A small indoor robot rests its right rear corner on a ball that must trail by itself, whichever way the robot drives. This part links the ball to the body. Heights are from the floor.

- It turns fully in two 2.8 mm holes on one upright axis, through plates at 53 to 54.5 mm and 76 to 77.5 mm. It is fed in from below.
- A collar, bore 2.6 mm and 5 mm long, bears up against the upper plate and sets the ride height without adjustment. Its M3 set screw is driven from outboard.
- A loose sleeve, bore 3.2 mm and 15 mm long, stands on the lower plate, 1.5 mm short of that collar. The part passes through it too.
- The ball is 32 mm across, with a 2.8 mm bore and mouths 31.8 mm apart. A spacer (bore 2.7, length 3 mm) goes on one side of it, and a second 5 mm collar on the other.
- The body's wall stands 7.5 mm inboard of the axis, with its lower edge at 51 mm.
- Everything swings within 35 mm of the axis.
- The floor pushes up on the ball with 55 N at worst.

Yearly need: 300.

One bent wire can be swivel pin, arm and axle at once. The bores call for 2.5 mm. The top of the leg stands 24 mm aside from the ball's middle, so 55 N bends it at 55 × 24 / 1.53 = about 860 MPa. That calls for hard-drawn spring wire.

It has three bends of 5 mm centre-line radius, twice the wire's diameter. The first starts 2.6 mm below the lower plate, so only straight wire turns in the hole. The crank then drops under the wall's edge to the leg, and the leg turns squarely into a level axle 16 mm above the floor. The axle lies 15.5 mm off the swivel, which makes the ball trail and keeps its swing to 31.5 mm.

A flat 3 mm long and 0.4 mm deep faces outboard, centred at 73.5 mm. The set screw stands between its shoulders, which fix the height. Both ends have 0.5 mm chamfers to enter the bores. The wire is coppered against rust, then baked against embrittlement.

CAD program (CadQuery, mm):

```python
"""Right caster rod."""

import cadquery as cq

SHEET = 1.5
EARS_Z = (54.5, 77.5)
M3 = 3
ROD_D = 2.5
ROD_BEND_R = 2 * ROD_D  # on the centre line, the least for spring wire
ROD_TOP = 92
ROD_POINT = 0.5  # chamfer that leads the rod through ears, sleeve and collar
CRANK_Z = 47  # the crank falls away from here, so that 2.5 of straight wire stays under the lower ear
KNEE_X, KNEE_Z = -8.5, 37  # where the crank turns down into the leg
TRAIL = 15.5
BALL_D = 32
BALL_Z = BALL_D / 2
BALL_POLE = 15.9  # from the middle to the mouth of the bore
BALL_PLAY = 0.15  # at each pole
BALL_SPACER = (2.7, 5, 3)  # nylon, for M2.5: bore, outside, length; it keeps the ball off the bend
SPACER_SEAT = 0.8  # so far the spacer runs onto the bend before its bore bears
AXLE_Y = BALL_POLE + BALL_PLAY + BALL_SPACER[2] - SPACER_SEAT + ROD_BEND_R
COLLAR_L = 5
FLAT_L, FLAT_DEPTH = M3, 0.4  # ground into the rod: the set screw's point stands between its shoulders, which set the height and carry the tail
COLLAR_Z = EARS_Z[1] - SHEET - COLLAR_L / 2
COLLAR_Y = -(BALL_POLE + BALL_PLAY + COLLAR_L / 2)
ROD_PATH = [(0, 0, ROD_TOP), (0, 0, CRANK_Z), (KNEE_X, AXLE_Y, KNEE_Z), (-TRAIL, AXLE_Y, BALL_Z), (-TRAIL, COLLAR_Y - COLLAR_L / 2 - ROD_POINT, BALL_Z)]

path = cq.Wire.makePolygon([cq.Vector(*p) for p in ROD_PATH]).fillet(ROD_BEND_R)
rod = (
    cq.Workplane("XY", origin=(0, 0, ROD_TOP))
    .circle(ROD_D / 2)
    .sweep(path)
    .faces(">Z or <Y")
    .edges()
    .chamfer(ROD_POINT)
)

# flat for the swivel collar's set screw
flat = (
    cq.Workplane("XZ", origin=(0, -ROD_D / 2, COLLAR_Z))
    .rect(ROD_D, FLAT_L)
    .extrude(-FLAT_DEPTH)
)

result = rod.cut(flat)
```
